A tugger's nose has a slot through which a laser scanner looks out. This part is the slot's floor.

- It also has to bring at least 10 kg low into the nose, because suspension springs try to lift the front casters.
- Datum: inner front face of the nose wall, on the centreline.
- The nose wall surrounds it: 654 mm between inner faces, front corners of 127 mm inside radius.
- The slot's back wall, 3 mm steel, stands on it. Its front face is 106 mm behind the datum over the middle 140 mm, then runs straight back to 267 mm at each side wall.
- The scanner's bracket is held by two M5 screws, 13 mm behind the datum and 52 mm to each side.
- Top face 90 mm above the ground; the underside may come down to 70 mm.
- Number: 200 a year.

Weight decides the thickness. The outline that walls and slot allow has about 0.112 m², so 12.7 mm of steel gives 0.112 × 0.0127 × 7,850 = 11 kg. The underside ends 77 mm above the ground. A 9.5 mm plate would give only 8.4 kg.

S235 plate is laser cut to the inside of the nose, with its round corners, and welded to the walls. The rear edge follows the slot's back wall but lies 12 mm behind its front face. After the wall's own thickness a ledge of 7 to 9 mm is left, on which a fillet weld can run.

The two scanner holes are tapped M5 straight through the plate, which is thick enough to need no nuts underneath.

The model, in FreeCAD:

```python
"""Slot floor.

x runs forward from the vehicle's tail wall, so the brief's datum, the nose wall's inner front face, lies at x = 1172.96.
y runs to the left from the centreline, and z up from the plate's underside.
"""

import FreeCAD as App
import Part
from FreeCAD import Vector
from math import radians, sqrt, tan

SHEET = 3.04
HEAVY = 12.7
HALF, NOSE_X, NOSE_R = 330, 1176, 130
INNER = HALF - SHEET
FLOOR_T = HEAVY  # the slot's floor is the nose's base plate, whose weight keeps the casters down
SLOT_X = 906
PROW_RAKE = 32
PROW_HALF = 70
PROW_X = SLOT_X + (INNER - PROW_HALF) * tan(radians(PROW_RAKE))
SCANNER_X = 1146
SCANNER_EAR = 52


def holes(points, d):
    return [Part.makeCylinder(d / 2, FLOOR_T + 2, Vector(x, y, -1)) for x, y in points]


def floor_plan(half, front, r, back):
    """The nose's plan with its front corners rounded by r, closed by the back wall's points."""
    cx, cy = front - r, half - r
    k = r / sqrt(2)
    right, left = Vector(*back[0], 0), Vector(*back[-1], 0)
    edges = [
        Part.LineSegment(right, Vector(cx, -half, 0)).toShape(),
        Part.Arc(Vector(cx, -half, 0), Vector(cx + k, -cy - k, 0), Vector(front, -cy, 0)).toShape(),
        Part.LineSegment(Vector(front, -cy, 0), Vector(front, cy, 0)).toShape(),
        Part.Arc(Vector(front, cy, 0), Vector(cx + k, cy + k, 0), Vector(cx, half, 0)).toShape(),
        Part.LineSegment(Vector(cx, half, 0), left).toShape(),
    ]
    edges += Part.makePolygon([Vector(x, y, 0) for x, y in reversed(back)]).Edges
    return Part.Face(Part.Wire(edges))


SCANNER_EARS = [(SCANNER_X + 14, side * SCANNER_EAR) for side in (-1, 1)]


def prow(shift):
    """The slot's back wall in plan, moved back by shift."""
    return [(SLOT_X - shift, -INNER), (PROW_X - shift, -PROW_HALF), (PROW_X - shift, PROW_HALF), (SLOT_X - shift, INNER)]


floor = floor_plan(INNER, NOSE_X - SHEET, NOSE_R - SHEET, prow(12)).extrude(Vector(0, 0, FLOOR_T))
floor = floor.cut(holes(SCANNER_EARS, 5))

result = floor
Part.show(result)
```
